This part links three things on an unloading arm: the rail carriages, the drive belt and the pick-up head.

Datum: x from the part's middle along the beam, y outward from the rail carriages' mounting face, z from the beam's mid-height.

1. Two rail carriages, at x = ±40 and z = −41. Each has four M5 threads, 36 mm apart in x and 32 in z.
2. A belt clamp with its face at y = 0 and two M5 threads at z = 15.5, x = 2 and x = 28.
3. The head's arm, a flat plate 16 mm thick and 130 mm wide. Its underside is at z = 85, and it reaches outward from y = 0.
4. A fixed cover along the beam, at y = 23, up to z = 58.

The head with its load weighs 4.5 kg, acting at y = 155. The belt pulls with up to 350 N. Low mass helps the cycle. One per machine, 360 a year.

All three connections can share one flat plate, because the rail carriages and belt clamp lie in the same plane. It is 130 × 16 × 151 mm, from z = −66 up to 85, where the head's arm rests on its top edge. In 6061-T6 it weighs about 0.85 kg.

Strength does not set the thickness. The head's moment is 4.5 × 9.81 × 0.155 = 6.8 N m, which gives about 1.4 MPa at the belt screws' row. The top edge does: it takes two M8 threads, 96 mm apart, for the head's arm. In 16 mm they leave at least 3 mm of wall.

Eight M5 screws go to the rail carriages and two to the belt clamp. All their heads are sunk 5 mm, so nothing stands out of the face and 7 mm remains to the cover.

It is milled from a block.

The part in build123d (millimetres):

```python
"""Arm carriage."""

import math
from build123d import *

SHEET = 1.52
PITCH = {4: 0.7, 5: 0.8, 6: 1, 8: 1.25, 10: 1.5, 12: 1.75, 16: 2}  # metric coarse
CLEARANCE = {4: 4.5, 5: 5.5, 6: 6.6, 8: 9, 10: 11, 12: 13.5, 16: 17.5}  # ISO 273, medium
COUNTERBORE = {4: 7.5, 5: 9.5, 6: 11, 8: 14.5, 10: 17.5}
MOTOR_HOLES = 69.6
MOTOR_FLANGE = 9
RAIL_H = 17.5
RAIL_PITCH = 60
RAIL_SINK = 8.5
BLOCK_TOP = 30
BLOCK_HOLES = (36, 32)
BELT_PITCH = 5
BELT_BACK = 1.17
PULLEY_HUB = 8
PULLEY_FLANGE = 1.5
PULLEY_FACE = 17
PULLEY_GAP = 11
BOX_D = 35
WEB_Y = (4, 10)
END_SCREW_Z = 38
RAIL_Z = -41
END_T = 15
END_D = 88
MOTOR_IN = 46
IDLER_IN = 41
TEETH = 30
PULLEY_R = TEETH * BELT_PITCH / (2 * math.pi)
BELT_Y = PULLEY_GAP + PULLEY_HUB + PULLEY_FLANGE + PULLEY_FACE / 2
IDLER_W = 20
STUB_FLANGE = 32
STUB_FLANGE_T = 8
CARRIAGE_W, BLOCK_X, CARRIAGE_LOW = 130, 40, -66
CARRIAGE_Y = BOX_D + BLOCK_TOP
CLAMP_OFF = 15
CLAMP_LOW = 7.5
JAW_HOLES = (26, 26)
JAW_NIP = 0.2
CLAMP_TOP = PULLEY_R + BELT_BACK - JAW_NIP
ARM_COVER_TOP = 58
ARM_BEAM_X, ARM_BEAM_L, ARM_BEAM_Z, ARM_RAIL_L = -613, 1103, 1004, 1080
ARM_X = 300
SUPPORT_T = 20
ARM_CARRIAGE_T = 16
PICK_Z = 1089
PICK_T = 16
PICK_FRONT = SUPPORT_T + CARRIAGE_Y
LEFT = (-1, 0, 0)
RIGHT = (1, 0, 0)
REAR = (0, 1, 0)
UNDER = (Align.CENTER, Align.CENTER, Align.MAX)
CUT, HERE, BOTH = Mode.SUBTRACT, Location(), (-1, 1)


def facing(point, way, x=None):
    """A place at that point whose z points that way."""
    return Plane(point, x_dir=x or (REAR if abs(way[0]) > 0.9 else RIGHT), z_dir=way).location


def grid(a, b):
    return [(i * a / 2, j * b / 2) for i in BOTH for j in BOTH]


def row(count, pitch):
    return [(k - (count - 1) / 2) * pitch for k in range(count)]


class Screws:
    """Like screws, on the outer faces of what they hold (z out of the work). grip: from there to the thread; sunk: depth of the counterbore."""

    def __init__(self, size, length, grip, faces, points=((0, 0),), sunk=0, head="cap"):
        self.size, self.length, self.grip, self.sunk = size, length, grip, sunk
        self.places = [face * Pos(*point) for face in (faces if isinstance(faces, list) else [faces]) for point in points]
        self.name = f"{'Screw' if head == 'cap' else 'Button screw'} M{size}x{length}"
        self.standard = f"{'ISO4762' if head == 'cap' else 'ISO7380'} M{size}x{length}"
        self.head, self.thread = head, math.ceil(length + sunk - grip + 1.5 * PITCH[size])


def below(place, depth=0):
    """The same place, that much lower, looking down."""
    return place * Pos(0, 0, -depth) * Rot(180, 0, 0)


def above(place, height):
    return place * Pos(0, 0, height)


def motor_screws(motor):
    return Screws(6, 16, MOTOR_FLANGE, below(motor, MOTOR_FLANGE), grid(MOTOR_HOLES, MOTOR_HOLES))


def rail_holes(length):
    return [(x, 0) for x in row((length - 14) // RAIL_PITCH + 1, RAIL_PITCH)]


def rail_screws(rails, length):
    return Screws(5, 16, RAIL_H, [above(rail, RAIL_H) for rail in rails], rail_holes(length), sunk=RAIL_SINK)


def block_screws(blocks, plate):
    """Each goes 5 into its block."""
    return Screws(5, 16, plate, [above(at, BLOCK_TOP + plate) for at in blocks], grid(*BLOCK_HOLES), sunk=plate - 11)


class BeltAxis:
    """A beam with its rail, motor, belt, idler and carriage. It starts at the idler's end."""

    def __init__(self, at, length, motor_in, rail, rail_x, carriage_x, plate, cover_top):
        self.at, self.length, self.rail_length, self.cover_top = at, length, rail, cover_top
        self.centres, self.phase = length - motor_in - IDLER_IN, (carriage_x + CLAMP_OFF + BELT_PITCH / 2 - IDLER_IN) % BELT_PITCH
        self.idler = at * facing((IDLER_IN, 0, 0), REAR)
        self.motor = self.idler * Pos(self.centres, 0)
        self.ends = [at * Pos(-END_T, 0), at * Pos(length, 0)]
        self.rail = at * facing((rail_x, BOX_D, RAIL_Z), REAR)
        self.blocks = [self.rail * Pos(carriage_x - rail_x + side * BLOCK_X, 0) for side in BOTH]
        self.carriage = at * Pos(carriage_x, CARRIAGE_Y)
        self.clamp, self.cover = at * Pos(carriage_x + CLAMP_OFF, BELT_Y, CLAMP_TOP), at * Pos(length / 2, 0)
        outside = [at * facing((-END_T, 0, 0), LEFT), at * facing((length + END_T, 0, 0), RIGHT)]
        self.motor_screws, self.rail_screws = motor_screws(self.motor), rail_screws([self.rail], rail)
        self.block_screws = block_screws(self.blocks, plate)
        self.end_screws = Screws(6, 20, END_T, outside, [(BOX_D / 2, side * END_SCREW_Z) for side in BOTH], sunk=7)
        self.tension_screw = Screws(5, 50, END_T + IDLER_IN - STUB_FLANGE / 2, outside[0], [(WEB_Y[1] + STUB_FLANGE_T / 2, 0)])
        self.tension_screw.thread += 2  # room to draw the belt tighter
        self.cover_screws = Screws(5, 8, SHEET, self.cover * facing((0, END_D + SHEET, 0), REAR, LEFT),
                                   [(side * (length + END_T) / 2, z) for side in BOTH for z in (-50, cover_top - 13)], head="button")
        self.idler_screw = Screws(6, 12, 1.6, above(self.idler, BELT_Y + IDLER_W / 2 + 1.6), head="button")
        self.jaw_screws = Screws(4, 20, CLAMP_TOP - CLAMP_LOW, below(self.clamp, CLAMP_TOP - CLAMP_LOW), [(x, y) for x in row(3, JAW_HOLES[0]) for y in row(2, JAW_HOLES[1])])
        self.clamp_screws = Screws(5, 20, plate, self.carriage * facing((CLAMP_OFF, plate, 15.5), REAR), [(side * 13, 0) for side in BOTH], sunk=plate - 11)


ARM = BeltAxis(Pos(ARM_BEAM_X, SUPPORT_T, ARM_BEAM_Z), ARM_BEAM_L, MOTOR_IN, ARM_RAIL_L, ARM_BEAM_L / 2, ARM_X - ARM_BEAM_X, ARM_CARRIAGE_T, ARM_COVER_TOP)
PICK_ARM_SCREWS = Screws(8, 20, PICK_T, Pos(ARM_X, PICK_FRONT + ARM_CARRIAGE_T / 2 + 1, PICK_Z + PICK_T), [(-48, 0), (48, 0)], sunk=9)


def block(x, y, z, mode=Mode.ADD):
    """A box between those limits."""
    with Locations((min(x), min(y), min(z))):
        Box(abs(x[1] - x[0]), abs(y[1] - y[0]), abs(z[1] - z[0]), align=Align.MIN, mode=mode)


def about(size):
    return -size / 2, size / 2


def bore(d, depth, *places, at=HERE):
    """Holes into the faces at those places; at is where the piece stands."""
    with Locations(*[at.inverse() * place for place in places]):
        Cylinder(d / 2, depth, align=UNDER, mode=CUT)


def tap(size, thread, *places, at=HERE, pitch=None):
    """Tapped holes: the thread at its major diameter, and the drill two pitches deeper."""
    pitch = pitch or PITCH[size]
    bore(size, thread, *places, at=at)
    bore(size - pitch, thread + 2 * pitch, *places, at=at)


def clear_for(at, *sets):
    """Clearance holes and counterbores for those screws."""
    for screws in sets:
        bore(CLEARANCE[screws.size], screws.grip, *screws.places, at=at)
        if screws.sunk:
            bore(COUNTERBORE[screws.size], screws.sunk, *screws.places, at=at)


def tap_for(at, *sets, through=0):
    """Tapped holes for those screws: blind, or through a wall that thick."""
    for screws in sets:
        mouths = [above(place, -screws.grip) for place in screws.places]
        if through:
            bore(screws.size, through, *mouths, at=at)
        else:
            tap(screws.size, screws.thread, *mouths, at=at)


with BuildPart() as plate:
    block(about(CARRIAGE_W), (0, ARM_CARRIAGE_T), (CARRIAGE_LOW, PICK_Z - ARM_BEAM_Z))
    clear_for(ARM.carriage, ARM.block_screws, ARM.clamp_screws)
    tap_for(ARM.carriage, PICK_ARM_SCREWS)

result = plate.part
```
